Inside the small gear of a robot's wrist, this part centres the flexible gear cup on its housing, spreads the force of the screws that clamp it, and carries the end of the fast input shaft; the cup passes up to 11 N m by friction at its floor. Zero is the cup's seat: the cup's floor is 2.3 mm thick with a 7 mm bore, a Ø17.5 boss and six M2 screws on Ø12.5, behind it lie a 0.15 mm friction shim and the housing's web, 3.5 mm thick with a reamed 7 mm through hole, the shaft's 3 × 7 × 3 mm ball bearing belongs at 3.3 to 6.3 mm, and a thicker collar on the shaft starts at 10.6 mm. Grease fills the cup and should not run into the housing; 600 parts a year.

Three jobs meet on one axis, so one small C45 turning does them all.

A Ø6.97 spigot, 5.3 mm long, goes through the cup's floor and the shim and 2.85 mm into the web, and so lines up the two bores. It is solid and closes the hole, which keeps grease from running through the web.

The head is Ø18.5 and 4 mm thick. It covers the cup's whole boss and works as the washer for the six M2 screws. Its face carries the bearing's seat, 6.99 mm for a light grip on the outer ring. A relief of Ø5.5, 0.4 mm deep, keeps the turning inner ring off the floor.

Between bearing seat and screw holes 1.55 mm of steel remain. The head ends at 6.3 mm, and M2 cap heads on top reach 8.3, clear of the shaft's collar at 10.6.

The seat is bored from bar first; after parting, the head is held in a collet to turn the spigot.

The model, in build123d:

```python
"""Wrist gear pilot. The cup's seat, the brief's zero, lies at z = 22 here; +Z points into the cup."""

import math
from collections import namedtuple
from types import SimpleNamespace as Sizes
from build123d import *

WRIST = 72
SKIRT_X = (26, 47)


def polar(r, angle):
    return r * math.cos(math.radians(angle)), r * math.sin(math.radians(angle))


def circle_of(d, count, start=0):
    return [polar(d / 2, start + 360 * k / count) for k in range(count)]


PITCH = {2: 0.4, 2.5: 0.45, 3: 0.5, 4: 0.7, 5: 0.8, 6: 1, 8: 1.25, 13.157: 1.337, 20.955: 1.814}
CLEAR = {2: 2.4, 2.5: 2.9, 3: 3.4, 4: 4.5, 5: 5.5, 6: 6.6, 8: 9}
EASY = -0.03
SMALL_SNUG = -0.01
CLAMP_GAP = 0.3  # for the gears' output bearings; it shapes nothing on this part
Ring = namedtuple("Ring", "d od w kind", defaults=("",))
BALL = {683: Ring(3, 7, 3), 688: Ring(8, 16, 5), 696: Ring(6, 15, 5), 608: Ring(8, 22, 7), 6805: Ring(25, 37, 7)}
LID_BEARING = Ring(4, 9, 2.5, "open")
SMALL = Sizes(square=25, flange=4, pilot=20, pilot_h=1.8, pcd=28, screw=2.5, shaft=5, shaft_l=16, stator=38, brake=26, encoder=16, cap=23)


def cartridge(**sizes):
    g = Sizes(**sizes)
    g.bearing_end = g.bearing_z + g.bearing.w
    g.journal_end = g.bearing_end - g.keep_spigot - CLAMP_GAP
    g.retainer_z = g.bearing_end + 2
    g.boss_z = g.retainer_z + 0.5
    g.boss_t = round(0.084 * g.pd, 1)
    g.spline_z = g.boss_z + g.cup
    g.floor_z = g.spline_z + g.w
    g.input_z = g.floor_z + 0.7
    g.wall_z = g.floor_z + 5
    g.retainer = min(g.bearing.d + 8, g.seal.d + 4)
    g.set_z = g.spline_z - g.hub_h / 2
    g.port_z = g.spline_z - 3
    g.spline_spots = circle_of(g.pcd, g.n, 180 / g.n)
    g.boss_spots = circle_of(g.boss_pcd, g.boss_n)
    return g


SIZE_11 = cartridge(name="11", od=40, w=5, pcd=35, n=6, screw=2.5, pd=27.9, cup=17.2, boss=17.5, boss_bore=7, boss_pcd=12.5, boss_n=6, boss_screw=2,
                    hub=12.5, hub_h=3.6, shaft=5, set=2, bearing=Ring(40, 52, 7), bearing_z=12.5, seal=Ring(40, 47, 4), ring_z=6,
                    flange=80, seat_z=WRIST - SKIRT_X[1], body=44, nose=36, end_z=52, bolt=3, bolts=[polar(32, a) for a in (35, 145, 215, 325)],
                    out=5, outs=circle_of(31.5, 4, 45), keep=2, keep_l=5, keeps=circle_of(33, 4), keep_spigot=1.5,
                    front=BALL[683], back=LID_BEARING, motor=SMALL, motor_seal=Ring(5, 10, 3))
Cut = namedtuple("Cut", "kind what side level size depth spots through turn about", defaults=(((0, 0),), False, 0, "Z"))
Turned = namedtuple("Turned", "start outside inside cuts edge", defaults=((), (), 0.4))
PILOT_FACE = SIZE_11.boss_z + SIZE_11.boss_t
PILOT_SEAT = PILOT_FACE + 1
PILOT_END = PILOT_SEAT + SIZE_11.front.w
WRIST_PILOT = Turned(SIZE_11.boss_z - 3, [(SIZE_11.boss_bore + EASY, PILOT_FACE), (SIZE_11.boss + 1, PILOT_END)],
                     [(0, PILOT_SEAT - 0.4), (5.5, PILOT_SEAT), (SIZE_11.front.od + SMALL_SNUG, PILOT_END)],
                     [Cut("drill", "flexspline screws", "+Z", PILOT_END, CLEAR[SIZE_11.boss_screw], PILOT_END - PILOT_FACE, SIZE_11.boss_spots, True)], 0.2)


def outline(*corners):
    """A polygon; a third number rounds that corner."""
    turn = sum(a[0] * b[1] - a[1] * b[0] for a, b in zip(corners, corners[1:] + corners[:1]))
    with BuildSketch() as sketch:
        Polygon(*[c[:2] for c in corners[::1 if turn > 0 else -1]], align=None)
        for c in corners:
            if len(c) > 2 and c[2] > 0:
                fillet(sketch.vertices().sort_by_distance((c[0], c[1], 0))[0], c[2])
    return sketch.sketch


def window(u0, u1, v0, v1, r=0):
    return outline((u0, v0, r), (u1, v0, r), (u1, v1, r), (u0, v1, r))


def arc_slot(r, ends, width):
    start, end = ends
    with BuildSketch() as sketch:
        SlotArc(Edge.make_three_point_arc(*[polar(r, a) for a in (start, (start + end) / 2, end)]), width)
    return sketch.sketch


def prism(sketch, axis, start, end, taper=0):
    """A sketch drawn in the two other axes (X: y, z; Y: x, z; Z: x, y), extruded from start to end."""
    plane = {"X": Plane.YZ.offset(start), "Y": Plane.XZ.offset(-start), "Z": Plane.XY.offset(start)}[axis]
    way = (end - start) * (-1 if axis == "Y" else 1)
    with BuildPart() as body:
        with BuildSketch(plane):
            add(sketch)
        extrude(amount=way, taper=taper)
    return body.part


def lathe(profile):
    """A closed (r, z) profile revolved about Z."""
    with BuildPart() as body:
        with BuildSketch(Plane.XZ):
            add(outline(*profile))
        revolve(axis=Axis.Z)
    return body.part


def on(side, level, spot=(0, 0)):
    """The place of a spot on a face, with Z out of the metal."""
    point = list(spot)
    point.insert("XYZ".index(side[1]), level)
    return Location(point, {"+X": (0, 90, 0), "-X": (0, -90, 0), "+Y": (-90, 0, 0), "-Y": (90, 0, 0), "+Z": (0, 0, 0), "-Z": (180, 0, 0)}[side])


def mouths(cut):
    return [Rot(**{cut.about: cut.turn}) * on(cut.side, cut.level, spot) for spot in cut.spots]


def pilot_hole(cut):
    """Diameter and depth of the drilling under a thread or a reamed hole."""
    if cut.kind == "tap":
        return round((cut.size - PITCH[cut.size]) * 20) / 20, cut.depth + 2 * PITCH[cut.size]
    return (round(cut.size - 0.2, 1), cut.depth + 1) if cut.kind == "ream" else (cut.size, cut.depth)


def hole_tool(cut):
    r, lead = cut.size / 2, {"bore": 0.5, "ream": 0.3}.get(cut.kind, 0)
    if cut.kind == "countersink":
        return lathe([(0, 0), (r, 0), (0, -cut.depth)])
    mouth = [(0, 0), (r + lead, 0), (r, -lead)] if lead else [(0, 0), (r, 0)]
    if cut.through or cut.kind not in ("drill", "tap", "ream"):
        return lathe([*mouth, (r, -cut.depth), (0, -cut.depth)])
    d, depth = pilot_hole(cut)
    step = [(d / 2, -cut.depth), (d / 2, -depth)] if depth > cut.depth else []
    return lathe([*mouth, (r, -cut.depth), *step, (0, -depth - d / 2 * math.tan(math.radians(20)))])


def cut_outline(cut):
    with BuildSketch() as sketch:
        with Locations(*cut.spots):
            if cut.kind == "groove":
                add(arc_slot(cut.size.r, cut.size.ends, cut.size.wide))
            else:
                u, v, *corner = cut.size
                add(window(-u, u, -v, v, *corner))
    return sketch.sketch


def machine(cuts):
    """Takes a table of features out of the part that is being built."""
    for cut in cuts:
        if cut.kind in ("pocket", "flat", "groove"):
            add(prism(cut_outline(cut), cut.side[1], cut.level, cut.level - cut.depth * int(cut.side[0] + "1")), mode=Mode.SUBTRACT)
        else:
            tool = hole_tool(cut)
            with Locations(*mouths(cut)):
                add(tool, mode=Mode.SUBTRACT)


def contour(piece, inside=False):
    """(r, z) along the outside or the bore of a turned piece, with a lead-in on every outer corner."""
    steps, way = (piece.inside, -1) if inside else (piece.outside, 1)
    points, start = [], piece.start
    for k, (d, end) in enumerate(steps):
        rises = [way * (d - steps[n][0]) / 2 if 0 <= n < len(steps) else 9 for n in (k - 1, k + 1)]
        a, b = (round(min(piece.edge, 0.4 * rise, 0.35 * (end - start)), 2) if d and rise > 0.4 else 0 for rise in rises)
        points += [(d / 2 - way * a, start)] * bool(a) + [(d / 2, start + a), (d / 2, end - b)] + [(d / 2 - way * b, end)] * bool(b)
        start = end
    return points


piece = WRIST_PILOT

bore = contour(piece, inside=True) or [(0, piece.start), (0, piece.outside[-1][1])]
with BuildPart() as part:
    with BuildSketch(Plane.XZ):
        add(outline(*contour(piece), *bore[::-1]))
    revolve(axis=Axis.Z)
    machine(piece.cuts)

result = part.part
```
